Two M5 bolts, 30 mm apart fore and aft, hold each end of a drone's undercarriage bar up against a 9 mm plywood floor. When a wheel drags on landing, the bar tries to tip, and one bolt pulls with up to 1.7 kN. Something on top of the floor must keep the bolt heads, 9.5 mm across, from sinking into the wood. A strap's slot begins 23 mm behind the middle of the pair, a foam pad on the floor ends 12 mm inboard of the bolts, and a fuel tank lies 14 mm above the floor. One is needed at each end of the bar, 120 a year.

A bare bolt head bears on only 47 mm² of wood, and 1.7 kN there would be 36 MPa, enough to crush plywood. One plate under both heads solves it. At 22 by 44 mm, half of it gives each bolt about 460 mm², and the pressure falls to 3.7 MPa.

The length is limited by the strap's slot: 22 mm behind the middle leaves 1 mm. The width is limited by the foam pad: 11 mm inboard of the bolts leaves 1 mm there too. The thickness is 3 mm, so that the plate spreads the pull instead of dishing round the head. With a low screw head on top, it stays about 8 mm clear of the tank.

Aluminium sheet cut by laser needs no further work but deburring. The corners have a 3 mm radius, so they don't dig into the wood, and the 5.5 mm holes let both bolts find their threads in the bar.

CAD program (build123d, mm):

```python
"""Gear plate."""

from build123d import *

GEAR_PLATE, GEAR_BOLTS, GEAR_HOLE = (22, 44, 3), (144, 30), 5.5  # four M5 bolts draw the bar to the floor, against two backing plates


def flat(sketch, thickness):
    """A piece cut from sheet, lying about z = 0."""
    with BuildPart() as part:
        extrude(sketch, amount=thickness / 2, both=True)
    return part.part


with BuildSketch() as plate:
    RectangleRounded(*GEAR_PLATE[:2], 3)
    with GridLocations(0, GEAR_BOLTS[1], 1, 2):
        Circle(GEAR_HOLE / 2, mode=Mode.SUBTRACT)

result = flat(plate.sketch, GEAR_PLATE[2])
```
